When a robot's elbow folds, the upper arm enters a recess in the forearm. This part lines the recess, so that nobody sees or touches the frame behind. Datum: the elbow axis, with x from the recess's middle, y forward negative, z up.
- Recess in the forearm's covers: 34.3 mm wide at the back, each side opening by 0.7 degrees toward the front. Its back wall runs from (y, z) = (29, -24) down and forward, 25 degrees off the vertical, to the front at about (-18, -126).
- The upper arm needs 31.7 mm of width; its end sweeps 33 mm round the elbow.
- The forearm's front face passes through (-26, -35), (-23, -65) and (-20, -105). Round the recess a raised edging stands 1.5 mm in front of it.
- It goes in after the covers are closed, from the front and below, along the back wall.
- The same part should serve both arms: 3,000 a year.
- No load but the touch of fingers.

Recess and arm leave 1.3 mm a side. I give 1.2 mm to the wall and 0.1 mm to the glue that holds it in the cover. That is thin, but nothing presses on it.

The shape is a trough: a back wall tilted by 25 degrees and two sides, joined by inner corners of 9 mm radius, which stiffen it. The sides open by about 0.7 degrees toward the front, enough draft for the core to leave forward, so the mould needs no slides.

Three edges are trimmed. In front the sides follow the forearm's face, so the liner ends about 1.5 mm behind the raised edging. At the top an arc of 34.5 mm round the elbow keeps it 1.5 mm clear of the turning arm. The arc climbs about 10 mm toward the rear; behind it, the edge runs level to the rear corner and covers the top of the recess.

The trough is symmetrical about its middle, so one mould serves left and right. PC-ABS, coloured grey in the material, needs no paint where the arm might rub.

The model, in FreeCAD:

```python
"""Elbow liner. Y and Z start at the elbow axis, but X runs from the robot's middle: the recess's middle is at X = 165.65."""

import FreeCAD as App
import Part
from FreeCAD import Vector

ELBOW_GAP = (149.8, 181.5)
RECESS_TILT = 25
LINER_T = 1.2


def elbow_recess(more):
    """What the upper arm sweeps in the forearm, and the liner's room; it widens toward the front by the liner's draft."""
    (x0, x1), floor, r, lean = ELBOW_GAP, 35.5, 9, 1.4
    centres = [(x0 + r, floor - r), (x0 + r - lean, -90), (x1 - r + lean, -90), (x1 - r, floor - r)]
    points = [Vector(x, y, -150) for x, y in centres]
    outline = Part.Face(Part.makePolygon(points + points[:1])).makeOffset2D(r + more)
    return outline.extrude(Vector(0, 0, 150)).rotated(Vector(0, 0, 0), Vector(1, 0, 0), -RECESS_TILT)


LINER_EDGE, LINER_CLEAR_R, LINER_BACK = ((-25.8, -35), (-22.8, -65), (-19.6, -105), (-19.6, -140)), 34.5, (28.5, -24)  # along the forearm's front, round the elbow, and its rear corner


def liner_outline():
    """Its upper edge rises toward the rear, round the upper arm's end."""
    back, z = LINER_BACK
    top = [LINER_EDGE[0], (0, 0.1 - LINER_CLEAR_R), (back - 4, z - 0.1), LINER_BACK, (back, LINER_EDGE[-1][1]), LINER_EDGE[-1]]
    front = Part.BSplineCurve()
    front.interpolate([Vector(130, *p) for p in LINER_EDGE])
    rest = Part.makePolygon([Vector(130, *p) for p in reversed(top)])
    outline = Part.Face(Part.Wire([front.toShape()] + rest.Edges))
    clearance = Part.makeCylinder(LINER_CLEAR_R, 70, Vector(130, 0, 0), Vector(1, 0, 0))
    return outline.extrude(Vector(70, 0, 0)).cut(clearance)


def make_elbow_liner():
    liner = elbow_recess(LINER_T).cut(elbow_recess(0))
    return liner.common(liner_outline()).removeSplitter()


result = make_elbow_liner()
Part.show(result)
```
